Inside the cabin, a pod's door pillar needs a lining from the hump it stands on (top at 512 mm) up to 910 mm, where the pillar's next lining begins. Points are given as distance from the pod's middle, distance right of its centreline, and height. The door edge runs through 562/437/517, 611/452/662 and 468/422/910, where an outer panel wraps 12 mm inward. The lining's far side meets another panel at 800/280/517, 849/280/662 and 608/326/910. Inside runs the 25 mm steel tube that carries it, from 640/383/517 to 527/358/910 with bends near 545 and 672 mm; it may be 2 mm out of place. Hands and knees touch the surface, and temperature swings by 30 K. The pod takes two of this hand, one at each end.

Every edge to be met curves in space, and only two pieces are wanted, so the lining is printed in PA12, then filled and painted. A mould would never pay.

It is a 3 mm skin that starts where the door panel's 12 mm return ends, turns in toward the cabin and runs on to the far panel. The joint at the door edge is 1 mm wide. The foot is cut to clear the hump by 0.5 mm, which widens to 2.3 mm where the hump rounds off toward the door edge.

The top edge stops at 909 mm, so the joint with the next lining is 1 mm wide too. In 30 K the two grow toward each other by about 0.8 mm, and edges that butted at 910 mm would press on each other. The joint is checked at the trial fit, before painting, and the edge is dressed where the print runs long.

Two webs reach from the skin toward the tube. They stop 3 mm short, in hollow saddles, for a bead of polyurethane that absorbs the tube's error and the nylon's growth. An 8 mm pip in each saddle sets the bead's thickness, and can be trimmed where the tube stands proud. The piece is drawn turned 30 degrees, as it lies in the printer.

The model, in CadQuery:

```python
"""Foot trim right."""

import math
import cadquery as cq

WALL = 3  # printed and formed panels
BEAD = 3
PIP_D = 8
PIP_GAP = 0.15
HUMP_R = 262
HUMP_Z = 250
HUMP_IN, HUMP_OUT = 351, 930  # faces toward the floor and toward the end
SWELL = 11
BODY_Y = 499
HOOP = [
    (541, 470, 432, 0, 124, 430, 237, 372, 241, 280, 149, 280, 69, 345),
    (562, 517, 437, 0, 122, 437, 233, 363, 238, 280, 130, 280, 62, 345),
    (582, 565, 443, 0, 122, 443, 232, 352, 238, 280, 113, 280, 58, 345),
    (602, 615, 449, 0, 121, 449, 231, 341, 238, 280, 98, 280, 52, 345),
    (611, 662, 452, 0, 122, 452, 231, 330, 238, 280, 89, 280, 49, 345),
    (601, 706, 451, 0, 121, 451, 226, 313, 230, 280, 99, 280, 51, 345),
    (579, 750, 447, 0, 119, 445, 199, 307, 197, 282, 116, 282, 51, 344),
    (547, 800, 439, 0, 116, 434, 168, 324, 162, 298, 113, 298, 51, 343),
    (508, 855, 430, 0, 112, 422, 147, 346, 142, 320, 107, 319, 50, 340),
    (468, 910, 422, 0, 109, 413, 144, 351, 140, 326, 107, 323, 50, 335),
    (422, 972, 414, 6, 97, 397, 130, 341, 127, 316, 97, 313, 45, 328),
    (373, 1035, 405, 13, 85, 381, 117, 330, 114, 304, 88, 301, 40, 322),
    (323, 1095, 396, 20, 75, 365, 107, 318, 105, 292, 80, 290, 35, 315),
    (298, 1112, 392, 40, 70, 361, 110, 317, 112, 284, 70, 283, 30, 311),
    (264, 1122, 391, 62, 64, 365, 95, 320, 101, 280, 50, 280, 20, 309),
    (217, 1127, 393, 80, 56, 370, 85, 322, 91, 280, 32, 280, 12, 308),
    (145, 1130, 395, 88, 55, 372, 84, 322, 90, 280, 26, 280, 9, 308),
    (72, 1131, 395, 90, 55, 372, 84, 322, 90, 280, 25, 280, 9, 308),
    (0, 1131, 395, 90, 55, 372, 84, 322, 91, 280, 25, 280, 9, 308),
]
FOOT = 0
WAIST = 9
CREST = 18
SEAM = 0.5
TOP_JOINT_ROWS = 0.0172  # the top edge stops 1 mm below the next lining; in rows
BAND_RETURN, REVEAL = 12, 50
SADDLE_ROWS = 0.14  # half a saddle's width, in rows
TRIM_TURN = 30  # a foot trim is drawn turned so far, as it lies in the printer
CORE_D = 25
CORE = [(640, 478), (640, 545), (705, 672), (335, 1166)]  # its foot and corners (x, z)
CORE_Y, CORE_LEAN = 385, 3.6  # at its foot

UP = cq.Vector(0, 0, 1)


def rod(d, start, way, length):
    return cq.Workplane(obj=cq.Solid.makeCylinder(d / 2, length, start, way))


def eased(points, runs):
    """Edges along a polygon whose corners are eased over the given run."""
    edges, last = [], points[0]
    for before, corner, after, run in zip(points, points[1:], points[2:], runs):
        a = corner + (before - corner).normalized() * run
        b = corner + (after - corner).normalized() * run
        edges += [cq.Edge.makeLine(last, a), cq.Edge.makeBezier([a, corner, b])]
        last = b
    return edges + [cq.Edge.makeLine(last, points[-1])]


def inset(points, depths):
    """An open polygon in XY with each side moved to its left by its depth."""
    normals = [UP.cross(b - a).normalized() for a, b in zip(points, points[1:])]
    moved = [points[0] + normals[0] * depths[0]]
    for p, m, n, c, d in zip(points[1:], normals, normals[1:], depths, depths[1:]):
        mean, cos = (c + d) / 2, m.dot(n)
        if cos > 0.7:
            moved.append(p + (m + n) * (mean / (1 + cos)))
        else:
            moved.append(p + (m * (c - cos * d) + n * (d - cos * c)) * (1 / (1 - cos * cos)))
    return moved + [points[-1] + normals[-1] * depths[-1]]


def hump(less=0, swell=0, low=0):
    """Two upright sides, two quarter circles about (x0, z) and (x1, z), and a flat top."""
    x0, x1, z, r = HUMP_IN + HUMP_R - swell, HUMP_OUT - HUMP_R, HUMP_Z, HUMP_R - less
    q = r * math.sqrt(0.5)
    return (
        cq.Workplane("XZ")
        .moveTo(x0 - r, low)
        .lineTo(x0 - r, z)
        .threePointArc((x0 - q, z + q), (x0, z + r))
        .lineTo(x1, z + r)
        .threePointArc((x1 + q, z + q), (x1 + r, z))
        .lineTo(x1 + r, low)
        .close()
        .extrude(BODY_Y, both=True)
    )


def hoop_row(s):
    """The hoop's sizes between two rows, on a smooth curve through all of them."""
    k = min(max(int(s), 0), CREST - 1)
    t, a, b = s - k, HOOP[k], HOOP[k + 1]

    def slope(i, j):
        before, after = (HOOP[m + 1][j] - HOOP[m][j] for m in (max(i - 1, 0), min(i, CREST - 1)))
        return 2 * before * after / (before + after) if before * after > 0 else 0

    return [
        (1 + 2 * t) * (1 - t) ** 2 * a[j]
        + t * (1 - t) ** 2 * slope(k, j)
        + t * t * (3 - 2 * t) * b[j]
        + t * t * (t - 1) * slope(k + 1, j)
        for j in range(len(a))
    ]


def hoop_section(s, panel):
    """The plane of a section, and the corners of one panel in it: the silver "cover" or the black "trim"."""
    x, z, y, tilt, *rest = hoop_row(s)
    c, n = math.cos(math.radians(tilt)), math.sin(math.radians(tilt))
    plane = cq.Plane(origin=(x, 0, z), xDir=(c, 0, n), normal=(-n, 0, c))
    edge = cq.Vector(0, y)
    seam, ridge, window, back, inner = (cq.Vector(*rest[k:k + 2]) for k in range(0, 10, 2))
    reveal = cq.Vector(0.2 * seam.x - 4, y - REVEAL)
    hem = edge + (reveal - edge).normalized() * BAND_RETURN
    crown = (seam + ridge) * 0.5 + UP.cross(ridge - seam) * 0.065
    corners = {"cover": [window, ridge, crown, seam], "trim": [hem, reveal, inner, back, window]}[panel]
    for end, near in ((0, 1), (-1, -2)):
        corners[end] = corners[end] + (corners[near] - corners[end]).normalized() * SEAM
    return plane, corners


def hoop_layer(s, panel, depth):
    """The panel's corners at a depth under its skin, measured square to the skin."""
    plane, corners = hoop_section(s, panel)
    (p0, c0), (p1, c1) = hoop_section(s - 0.3, panel), hoop_section(s + 0.3, panel)
    depths = []
    for k in range(len(corners) - 1):
        below = plane.toLocalCoords(p0.toWorldCoords((c0[k] + c0[k + 1]) * 0.5))
        above = plane.toLocalCoords(p1.toWorldCoords((c1[k] + c1[k + 1]) * 0.5))
        run = above - below
        normal = UP.cross(corners[k + 1] - corners[k]).normalized()
        depths.append(depth * min(math.hypot(1, run.dot(normal) / run.z), 1.7))
    corners = inset(corners, depths)
    if panel == "trim":  # ends against the inside of the cover
        run = corners[-1] - corners[-2]
        cover = hoop_layer(s, "cover", WALL)[1][0]
        corners[-1] = corners[-1] - run * ((corners[-1].x - cover.x + 2.6 * SEAM) / run.x)
    return plane, corners


def hoop_wire(s, top, bottom):
    shares = (0.4, 0.3, 0.3)
    sides = []
    for depth in (top, bottom):
        plane, p = hoop_layer(s, "trim", depth)
        runs = [share * min((b - a).Length, (c - b).Length) for a, b, c, share in zip(p, p[1:], p[2:], shares)]
        sides.append((p, eased(p, runs)))
    (outer, outside), (inner, inside) = sides
    wire = cq.Wire.assembleEdges(
        [*outside, cq.Edge.makeLine(outer[-1], inner[-1]), *reversed(inside), cq.Edge.makeLine(inner[0], outer[0])]
    )
    return wire.moved(cq.Location(plane))


def hoop_skin(first, last, top=0, bottom=WALL):
    """The layer between two depths."""
    count = round(2 * (last - first))
    wires = [hoop_wire(first + (last - first) * k / count, top, bottom) for k in range(count + 1)]
    return cq.Workplane(obj=cq.Solid.makeLoft(wires))


def core_point(x, z):
    return cq.Vector(x, CORE_Y - (z - CORE[0][1]) * math.tan(math.radians(CORE_LEAN)), z)


CORE_POINTS = [core_point(x, z) for x, z in CORE]


def saddle(s):
    """A web from one side of the panel to its bead on the hoop core, with a pip in the middle."""
    side, shares = 2, (0.32, 0.6)
    leg = 1 if s < 4 else 2
    a, b = CORE_POINTS[leg:leg + 2]
    wires, centre_line = [], []
    for row in (s - SADDLE_ROWS, s + SADDLE_ROWS):
        plane, corners = hoop_layer(row, "trim", WALL / 2)
        p, q = plane.toLocalCoords(a), plane.toLocalCoords(b)
        centre = p + (q - p) * (p.z / (p.z - q.z))
        u, v = (corners[side] + (corners[side + 1] - corners[side]) * f for f in shares)
        middle = (u + v) * 0.5
        half = UP.cross(middle - centre).normalized() * (CORE_D / 2)
        wires.append(cq.Wire.makePolygon([u, v, centre + half, centre - half], close=True).moved(cq.Location(plane)))
        centre_line.append([plane.toWorldCoords(point) for point in (centre, middle)])
    axis = (b - a).normalized()
    start, end = ((p + q) * 0.5 for p, q in zip(*centre_line))
    along_core = (end - start).dot(axis)
    out = end - start - axis * along_core
    foot = start + axis * (along_core * (CORE_D / 2 + BEAD) / out.Length)

    def room(gap):
        return rod(CORE_D + 2 * gap, a, axis, (b - a).Length)

    web = cq.Workplane(obj=cq.Solid.makeLoft(wires, True)).cut(room(BEAD))
    pip = rod(PIP_D, foot, out, CORE_D / 2 + BEAD + 0.5).cut(room(PIP_GAP))
    return web.union(pip)


def hoop_panel(first, last, saddles, foot):
    """One length of a panel with its saddles; foot is the hump that it stands on."""
    piece = hoop_skin(first, last)
    for s in saddles:
        piece = piece.union(saddle(s))
    return piece.cut(foot)


def make_foot_trim_left():
    panel = hoop_panel(FOOT, WAIST - TOP_JOINT_ROWS, (2.5, 7.3), hump(-SEAM, SWELL))
    return panel.rotate((0, 0, 0), (0, 0, 1), -TRIM_TURN)


part = make_foot_trim_left()

result = part.mirror("XZ")
```
